A small display module has to stay put in a cast pocket in the lid of a desk unit, without screws or clips.

- Module: 75 x 28 mm, 2.5 mm thick, 9 g, with a flat back. Its tail leaves at the right end.
- Pocket: 3.0 mm deep. Its floor is 75.7 x 28.7 mm, with a 0.5 mm radius where it meets the walls.
- The module's face must end flush with the deck round the pocket.
- The pocket's walls locate the module sideways; this piece only has to hold it down and cushion it.
- Shocks of 50 g in the parcel; about 50 °C in use.
- Quantity: 2,500 a year.

Flush means filling 3.0 - 2.5 = 0.5 mm under the module, so this is a pad of 0.5 mm double-sided foam, cut with a steel-rule die. Foam also evens out the cast floor, where a hard film would rock.

The pad is 68 x 27 mm with 1 mm corners. The floor's flat part is about 27.7 mm wide between its radii. A pad as wide as the module, 28 mm, would climb them and lift the edges. In length it stops short of the module's ends, which keeps adhesive away from the tail.

Holding is easy: 9 g at 50 g pulls with 4.4 N, over 1,835 mm² of adhesive. That is 0.0024 MPa, a very small load for such a tape.

The model, in CadQuery:

```python
"""Display tape."""

import cadquery as cq

INNER_R = 1
TAPE_T = 0.5
WINDOW = (68, 27)


def plate(length, width, radius, thickness):
    return (
        cq.Workplane("XY")
        .rect(length, width)
        .extrude(thickness)
        .edges("|Z")
        .fillet(radius)
    )


result = plate(*WINDOW, INNER_R, TAPE_T)
```
